A robot's hollow base is open underneath, and we need a cover for it that also anchors the cable loom. Take the floor level under the base's centre as datum, x forward.

The base has a round recess, 234 mm across, whose seat faces down 7 mm above the floor. The opening inside it is 212 mm. Six M4 threads lie on a 223 mm circle, the first on the x axis. Nothing may touch the floor, screw heads included; M4 heads are 4 mm high.

On top, a clip for the loom is held by one M4 screw from above, at x -62, y -17. The fitter can't hold a nut once the cover is up. The loom only tugs at it when someone pulls a cable. The air carries some oil mist. Yearly need: 300.

This is a flat disc, so it is laser cut from 2 mm galvanised sheet, which needs no tool and no paint.

The thickness follows from the recess: 2 mm of sheet and a 4 mm screw head take 6 of the 7 mm, so the heads stay 1 mm off the floor. The disc is 233 mm across, which leaves 0.5 mm all round in the recess. Six 4.5 mm holes take the screws.

The loom clip's hole is 5.4 mm, for an M4 clinch nut pressed in from below. The nut stays with the sheet, so the clip can be screwed down from above with one hand. It stands 2 mm below the sheet, well clear of the floor.

The part in CadQuery (millimetres):

```python
"""Floor cover."""

from math import cos, radians, sin
import cadquery as cq

CLEARANCE = {3: 3.4, 4: 4.5, 5: 5.5, 6: 6.6, 8: 9.0, 12: 13.5}


def circle(d, count, start=0.0):
    return [(d / 2 * cos(a), d / 2 * sin(a)) for a in (radians(start + 360 * k / count) for k in range(count))]


BUNDLE_D = {12: 19, 10: 17, 8: 14, 6: 13, 4: 10.5, 2: 8}  # by the number of lines
CLIP_BORE = {lines: int(d - 0.5) for lines, d in BUNDLE_D.items()}  # rubber-lined clips, the next size under their bundle
CLIP_WALL = 2


def clip_loop(lines):
    """The middle of a clip's loop: beside its screw, and above its seat."""
    return CLIP_BORE[lines] / 2 + 8, CLIP_BORE[lines] / 2 + CLIP_WALL


FLOOR_RECESS = 7
FLOOR_BOLTS = circle(223, 6, 0)
FLOOR_THICK = 2
FLOOR_CLIP = (-62, -clip_loop(12)[0])
CLINCH = {3: (4.2, 6.3, 1.5), 4: (5.4, 7.9, 2)}  # shank, body, height


cover = (
    cq.Workplane("XY", origin=(0, 0, FLOOR_RECESS - FLOOR_THICK))
    .circle(116.5)
    .pushPoints(FLOOR_BOLTS)
    .circle(CLEARANCE[4] / 2)
    .pushPoints([FLOOR_CLIP])
    .circle(CLINCH[4][0] / 2)
    .extrude(FLOOR_THICK)
)

result = cover
```
